- An operator aims a snow blower's chute with a hand crank. This part turns the chute's toothed ring and must hold it when the crank is let go.
- Ring: straight teeth of module 3, spaced 54 to a full turn, 4 mm thick, with an upright axis.
- Crank rod: 10 mm, horizontal, 99 mm from the ring's axis. It passes through the part and is fixed to it with a 3 mm spring pin, 27 mm from the part's middle.
- Box round the part: 68 mm long inside. Its end walls take the thrust. At least 28 mm is free round the rod's axis above and below.
- Effort: 50 N at an 80 mm crank radius.
- Half a turn of the chute is the full range.
- Snow, ice and salt, with fingers near the open side.
- 300 a year.

The ring's pitch radius is 81 mm, so the 99 mm distance leaves 18 mm for the worm. A single start of module 3 on a 36 mm pitch diameter has a lead of 9.4 mm and a lead angle of 4.8 degrees. That is shallow enough for friction to hold the chute without a lock. Half a turn takes 27 turns of the crank.

I turn it from free-cutting steel, cut the thread as a coarse screw and drill it across for the pin. Zinc plating protects it.

The thread is 40 mm long and 42 mm over its crests. Both ends are chamfered by 7 mm, to below the root, so the thread ends blunt instead of in a sharp sliver near fingers. Necks of 20 mm bring the length to 67.4 mm, which leaves 0.3 mm at each end wall. The pin goes through one neck, outside the thread.

The bore is 10.1 mm. At 4 N m the pin carries 400 N at each side of the rod.

CAD program (CadQuery, mm):

```python
"""Chute worm, about its middle. The rod's axis lies along z here; the ring is toward +x, and +y is up."""

import math
import cadquery as cq

LEAD_IN = 0.5
PLAY = 0.3  # at each end wall of the box
BACKLASH = 0.3
RING_MODULE = 3
CHUTE_WORM_D = 36
CHUTE_WORM_HALF = 20
CHUTE_PIN_OFF = 27
CHUTE_ROD_D = 10
CHUTE_WORM_CHAMFER = 7  # to below the root, so that the thread ends blunt
CHUTE_PIN_WAY = cq.Vector(0, 1, 1).normalized()  # along the rod, toward the ring, up; slanted, so that the pin is driven in over the ring
WORM_BOX_HALF = 36
WORM_BOX_T = 2


def worm_groove(pitch_d, module, pitch):
    """The groove's section as (radius, height) points."""
    flank = math.tan(math.radians(20))
    return [(pitch_d / 2 + depth * module, s * (pitch / 4 + BACKLASH / 4 + depth * module * flank)) for depth, s in ((-1.25, -1), (1.2, -1), (1.2, 1), (-1.25, 1))]


def cut_worm(body, pitch_d, module, lead, half):
    """A groove passes through +x at z = 0."""
    helix = cq.Wire.makeHelix(lead, lead, pitch_d / 2)
    turn = cq.Workplane("XZ").polyline(worm_groove(pitch_d, module, lead)).close().sweep(helix, isFrenet=True)
    reach = math.ceil(half / lead + 0.3)
    for k in range(-reach, reach):
        body = body.cut(turn.translate((0, 0, k * lead)))
    return body


WORM_BOX_INNER = WORM_BOX_HALF - WORM_BOX_T


def chute_worm_blank():
    tip, end = CHUTE_WORM_D / 2 + RING_MODULE, WORM_BOX_INNER - PLAY
    half = [(CHUTE_ROD_D / 2 + 0.05, end), (10 - LEAD_IN, end), (10, end - LEAD_IN), (10, CHUTE_WORM_HALF),
            (tip - CHUTE_WORM_CHAMFER, CHUTE_WORM_HALF), (tip, CHUTE_WORM_HALF - CHUTE_WORM_CHAMFER)]
    profile = [*half, *((r, -z) for r, z in half[::-1])]
    return cq.Workplane("XZ").polyline(profile).close().revolve(360, (0, 0, 0), (0, 1, 0))


def make_chute_worm():
    worm = cut_worm(chute_worm_blank(), CHUTE_WORM_D, RING_MODULE, math.pi * RING_MODULE, CHUTE_WORM_HALF)
    pin_plane = cq.Plane(origin=(0, 0, CHUTE_PIN_OFF), xDir=(0, 0, 1), normal=(CHUTE_PIN_WAY.y, CHUTE_PIN_WAY.z, 0))
    pin = cq.Workplane(pin_plane).circle(3 / 2).extrude(CHUTE_WORM_D, both=True)
    return worm.cut(pin)


result = make_chute_worm()
```
